Between the grip of a teapot's folding handle and each of its two pivots sits an ornamental link; 600 are needed yearly. Measure up from the pivot axis and out from the pot's axis. Above, the link meets the curled end of the grip: 9 mm broad, with an outer face of 13.25 mm radius centred 42.25 mm out and 42.9 mm up. Below, it turns 91° each way, until it lands on the pot's shoulder, on a radial pin of 2.3 mm diameter, flat against a fixed ear whose face is 47.5 mm out. The pin's tail spreads against its other side, 45 mm out. The pot's shoulder lies only 5.7 mm below the pivot axis at 45 mm out. The load is 25 N along the pull. The pivot gets nearly as hot as the tea, and the grip is held in a bare hand.

A curl of changing thickness with a flat tab and a hollow pad is a casting, not a bending job. I cast it in phosphor bronze, which stays strong after brazing, and then finish a 2.5 mm eye.

The long, slim curl slows heat on its way to the grip. It is three times as broad as thick and thins from 3.2 to 1.6 mm along its length. Where it swings furthest inward it is 2.6 mm thick, and the load passes 6.8 mm away: 170 N·mm on about 7.6 mm³, or 22 MPa.

The curl alone doesn't keep the grip cool enough, though. Some 21 mm of bronze, about 20 mm² in section, drops 20 °C per watt, and each half of the grip sheds only about 0.6 W: that takes off 12 °C. With tea at 90 °C the grip's ends still get over 60 °C, while a bare hand bears about 50 °C for a minute. So I ask the grip's designer for a binding of 2 mm cane from curl to curl, wound on once all brazing and finishing are done. Cane conducts about 0.13 W/m·K, so 2 mm of it pass 65 W/m²·K, and the skin on it takes on about a third of the difference in a minute. Even with metal at 90 - 12 = 78 °C under the cane, a hand at 33 °C only gets to 33 + 45 / 3 = 48 °C. The curls and this link stay bare and hot, but the 105 mm between the curls have room for a hand.

The tab is 2.5 mm thick, 9 mm wide and reaches 4.5 mm below the pivot. Square corners would swing through 6.4 mm and hit the shoulder; 2 mm chamfers bring that down to 5.1 mm. On top, a pad 5 by 6 mm is hollowed to the grip's curve for brazing.

The model, in CadQuery:

```python
"""Bail scroll: x is out from the pot's axis, z up from the pot's foot, with the pivot axis at z = 112.5."""

import math

import cadquery as cq

PIVOT_X, PIVOT_Z = 47.5, 112.5  # where tab and lug meet
PLATE = 2.5
TAB_DROP = 4.5
TAB_TOP = 125
EAR_W, EAR_CORNER, EAR_TAPER = 9, 2, 4.5
ARCH_Z, ARCH_ARCS, ARCH_FLAT = 182, [(125, -14), (30, -46), (12, -120)], 2.5  # radius and angle, from the crown down
SCROLL = [(50, 141.5, 3.2), (45, 140.5, 3), (41, 137.5, 2.8), (39.5, 133, 2.6),  # x, z, thickness
          (41, 128.5, 2.6), (45, 125.5, 2.6), (49.5, 125.5, 2.2), (53.5, 127, 1.6)]
SCROLL_BREADTH = 3  # times the thickness
PAD_X, PAD_L = 46, 5
PAD_W = 6
EYE_D = 2.5


def ear(low, top):
    """A pivot plate seen along the pin, tapered at its top."""
    side = [(EAR_W / 2 - EAR_CORNER, low), (EAR_W / 2, low + EAR_CORNER),
            (EAR_W / 2, top - EAR_TAPER), (PAD_W / 2, top)]
    return side + [(-y, z) for y, z in reversed(side)]


def arch_bend():
    """Centre and radius of the last bend in the middle line of the arch."""
    x, z, heading = 0, ARCH_Z, 0
    for radius, angle in ARCH_ARCS:
        centre_x = x + radius * math.sin(heading)
        centre_z = z - radius * math.cos(heading)
        heading += math.radians(angle)
        x = centre_x - radius * math.sin(heading) + ARCH_FLAT * math.cos(heading)
        z = centre_z + radius * math.cos(heading) + ARCH_FLAT * math.sin(heading)
    return centre_x, centre_z, radius


def scroll_sections():
    """Slots square to the spline through the scroll's points."""
    points = [cq.Vector(x, 0, z) for x, z, _ in SCROLL]
    params = [0.0]  # chord lengths
    for a, b in zip(points, points[1:]):
        params.append(params[-1] + (b - a).Length)
    line = cq.Edge.makeSpline(points, parameters=params)

    sections = []
    for point, param, (_, _, thick) in zip(points, params, SCROLL):
        along = line.tangentAt(param, mode="parameter")
        out = cq.Vector(-along.z, 0, along.x)
        plane = cq.Plane(origin=point, xDir=out, normal=along)
        sections.append(cq.Workplane(plane).slot2D(thick * SCROLL_BREADTH, thick, 90).val())
    return sections


def scroll_casting():
    scroll = cq.Workplane(obj=cq.Solid.makeLoft(scroll_sections()))

    # pad on which the arch is brazed
    bend_x, bend_z, bend_radius = arch_bend()
    arch = (
        cq.Workplane("XZ")
        .center(bend_x, bend_z)
        .circle(bend_radius + PLATE / 2)
        .extrude(PAD_W, both=True)
    )
    pad = (
        cq.Workplane("XZ")
        .center(PAD_X, SCROLL[1][1] + PAD_L / 2)
        .rect(PAD_L, PAD_L)
        .extrude(PAD_W / 2, both=True)
        .cut(arch)
    )

    # tab with its eye
    tab = (
        cq.Workplane("YZ", origin=(PIVOT_X, 0, 0))
        .polyline(ear(PIVOT_Z - TAB_DROP, TAB_TOP))
        .close()
        .moveTo(0, PIVOT_Z)
        .circle(EYE_D / 2)
        .extrude(-PLATE)
    )
    return scroll.union(pad).union(tab)


result = scroll_casting()
```
